- The fixed half of a hand-tightened coupling, where a rotor arm joins a drone's wing. 800 a year.
- Datum: the coupling's face; depths run into the wing.
- Wing side: a tube 28 mm outside and 25 inside, ending at depth 15.
- Arm side: a 21.94 mm pilot, 16 long, with an O-ring at depth 10.5 to 12.5. A 3 mm key pin stands out of it at depth 7, to 12.5 mm from the axis.
- A collar on the arm, threaded M30 x 1.5 and reaching to depth 12, pulls the faces together.
- Electrical socket: 16 mm across, from depth 16 to 32; it must not be pushed back. Its cables leave behind it.
- An M3 screw from outside the tube, at depth 27 opposite the key, fixes the angle of socket and contacts.
- Thrust: 59 N, 252 mm out along the arm. Rain.

Everything but the keyway and one hole is round about one axis, so it is turned from 6061-T6, from both ends.

The sizes grow outward from the electrical socket. It sits in a 16.2 mm bore against a shoulder with a 14 mm hole, which takes the push of mating and lets the cables out. Ahead of it the pilot has a 22 mm bore, with a 1 mm lead-in that spares the O-ring at the mouth. The M30 thread goes round that.

Strength isn't the limit. The weakest section lies just inside the wing's tube, 24.8 mm over 22. There the thrust gives 59 N x 267 mm = 15.8 N m, or 28 MPa.

A 2 mm shoulder behind the relief seats on the wing tube's end, and 25 mm of 24.8 mm shank is glued inside. The keyway is 3.1 mm wide and stops at depth 9, ahead of the O-ring's seat and before the relief, where the wall is thinner. Its outer corners are rounded 0.8 mm, and with a reach of 12.8 mm from the axis they would leave a width of only 2.75 mm where the 3 mm key pin ends, so the pin would jam: the keyway reaches 13.1 mm, which gives 3.05 mm there and leaves about 1 mm of wall under the thread. Whenever the arm goes on, the O-ring swells up to 0.3 mm into the keyway, and a square end in the plain bore could cut it. So a groove 0.5 mm deep is turned round the bore where the keyway ends: the ring passes that edge untouched, and the groove's sloping flank leads it back into the 22 mm bore by depth 10.2, ahead of its seat. The M3 thread lies opposite. Anodising protects thread and glue line.

The model, in build123d:

```python
"""Arm socket. z = 0 is the coupling's face and z points out along the arm, so a depth is a negative z; the key lies toward +y."""

from build123d import *

BOOM_D, BOOM_BORE = 28, 25
PLAY = 0.2  # on diameter: of the shank in the wing's tube, and of the electrical socket in its bore
LEAD = 0.5  # lead-in chamfers
COUPLING = 15  # the face, from the wing tube's end
THREAD_D = 30
THREAD_LENGTH = 10.35
RELIEF_D, RELIEF_W = 27.6, 2.65
SOCKET_LENGTH = 40
PILOT_D, PILOT_LENGTH = 22, 16
KEYWAY = (3.1, 13.1, 9)  # width, reach from the axis, depth
# Round the bore where the keyway ends, so that the O-ring passes that edge untouched: diameters and heights
GROOVE = [(PILOT_D, 1.2 - KEYWAY[2]), (PILOT_D + 2 * LEAD, 0.2 - KEYWAY[2]), (PILOT_D + 2 * LEAD, -0.2 - KEYWAY[2]), (PILOT_D, -1.2 - KEYWAY[2])]
ARM_PLUG_D = 16
ARM_PLUG_LENGTH = 16
CABLE_BORE = 14  # leaves a shoulder behind the electrical socket
STUB_Z = -27


def drilled(places, d, depth=6):
    """Holes along the z axes of those places, to each side of them."""
    with Locations(*places):
        Cylinder(d / 2, 2 * depth, mode=Mode.SUBTRACT)


def turned(outside, bore):
    """Half the section of a turned piece, from diameters and heights along its outside and back through its bore."""
    with BuildSketch(Plane.XZ, mode=Mode.PRIVATE) as section:
        Polygon(*[(d / 2, z) for d, z in outside + bore], align=None)
    return section.sketch


STUB_SEAT = Pos(0, -BOOM_D / 2, STUB_Z) * Rot(90, 0, 0)  # on the wing tube's outside, opposite the key
SOCKET_SEAT = BOOM_BORE - PLAY
PLUG_BORE = ARM_PLUG_D + PLAY
SOCKET_OUTSIDE = [(SOCKET_SEAT - 2 * LEAD, -SOCKET_LENGTH), (SOCKET_SEAT, LEAD - SOCKET_LENGTH), (SOCKET_SEAT, -COUPLING), (THREAD_D, -COUPLING), (THREAD_D, -THREAD_LENGTH - RELIEF_W),
                  (RELIEF_D, -THREAD_LENGTH - RELIEF_W), (RELIEF_D, -THREAD_LENGTH), (THREAD_D, -THREAD_LENGTH), (THREAD_D, -1), (THREAD_D - 2, 0)]
BOOM_PLUG_BACK = -PILOT_LENGTH - ARM_PLUG_LENGTH
SOCKET_BORE = [(PILOT_D + 2 * LEAD, 0), (PILOT_D, -1), *GROOVE, (PILOT_D, -PILOT_LENGTH - 1), (PLUG_BORE, -PILOT_LENGTH - 1), (PLUG_BORE, BOOM_PLUG_BACK), (CABLE_BORE, BOOM_PLUG_BACK),
               (CABLE_BORE, BOOM_PLUG_BACK - 2), (SOCKET_SEAT - 4, BOOM_PLUG_BACK - 2), (SOCKET_SEAT - 4, -SOCKET_LENGTH)]


def keyway():
    width, reach, _ = KEYWAY
    with BuildSketch(mode=Mode.PRIVATE) as plan:
        with Locations((0, reach - 3)):
            RectangleRounded(width, 6, 0.8)
    return plan.sketch


section, slot = turned(SOCKET_OUTSIDE, SOCKET_BORE), keyway()
with BuildPart() as socket:
    revolve(section, axis=Axis.Z)
    extrude(slot, amount=-KEYWAY[2], mode=Mode.SUBTRACT)
    drilled([STUB_SEAT], 3, 8)  # M3

result = socket.part
```
